Two lithium-ion packs lie in an open sheet-metal tray inside a dry housing. Design what keeps them down, two to a pack; that makes 80 pieces a year.

Heights are from the tray's floor, on which the packs stand.

- A pack is 140 mm wide, 75 high and weighs 2.6 kg. Its height varies a little from one to the next.
- The tray is 150 mm wide outside and its walls end at 32 mm. Each wall has an M3 thread at 21 mm for every holder.
- A deck with electronics lies at 80 mm. It is fitted afterwards. The M3 studs of its standoffs reach 2 mm below it, to 78 mm, and some stand right over the holders.
- The housing is round, 238 mm inside, with its axis at 80 mm.

The packs' sides and ends are already held. The worst case for you is the vehicle rolled upside down: 13 N on each holder. Packs are changed from above, with the rack out of its tube.

Only 5 mm is free between pack and deck, and 3 mm under the studs, so a flat strap over the top is the natural answer. It is 2 mm thick and 20 wide, which leaves 3 mm under the deck but only 1 mm under the studs. A pack more than 1 mm over its 75 would push the strap against them, though the slots let in one that is 1.5 mm over. The studs above the straps must therefore be cut flush with the deck's underside, which gives the strap 3 mm there too.

Upside down, 13 N spread over a 152 mm span gives 13 × 152 / 8 = 247 N mm. Divided by 13.3 mm³ that is 19 MPa, a small part of what 5052-H32 bears.

The legs fold down outside the tray's walls and end at 12 mm, well past the screws. Packs differ in height, so the screw holes are slots, 3.4 mm wide with 3 mm of travel: the fitter presses the strap onto the pack and then tightens the M3 screws.

The blank, slots included, is laser-cut and folded twice with a 4 mm inner radius. It is tumbled, since its edges lie against a battery case, and anodised.

The model, in CadQuery:

```python
"""Battery strap. z counts from the housing's axis, 80 mm above the tray's floor; y runs across the tray."""

import cadquery as cq

SHEET, BEND_R = 3, 4
BATTERY_W = 140
BATTERY_H = 75
BATTERY_Z = -80
PAD = (120, 24, 2)  # rubber takes up a pack's tolerance, at both sides and at its outer end
CRADLE_W = BATTERY_W + 2 * PAD[2]
STRAP_T, STRAP_W, STRAP_SCREW_Z, STRAP_END_Z, STRAP_SLOT = 2, 20, -59, -68, 3
CLEAR = {2.5: 2.9, 3: 3.4, 4: 4.5, 5: 5.5, 6: 6.6}

STRAP_Y = CRADLE_W / 2 + SHEET + STRAP_T / 2
STRAP_TOP = BATTERY_Z + BATTERY_H + STRAP_T / 2


def arch(offset):
    """A block under the strap's middle line, grown by offset, with its top edges rounded."""
    return (
        cq.Workplane("XY", origin=(0, 0, STRAP_END_Z))
        .box(STRAP_W, 2 * (STRAP_Y + offset), STRAP_TOP + offset - STRAP_END_Z, centered=(True, True, False))
        .edges("|X and >Z")
        .fillet(BEND_R + STRAP_T / 2 + offset)
    )


strap = arch(STRAP_T / 2).cut(arch(-STRAP_T / 2))

# slotted, to be pressed down on the pack
slots = (
    cq.Workplane("XZ", origin=(0, 0, STRAP_SCREW_Z))
    .slot2D(STRAP_SLOT + CLEAR[3], CLEAR[3], 90)
    .extrude(STRAP_Y + STRAP_T, both=True)
)

result = strap.cut(slots)
```
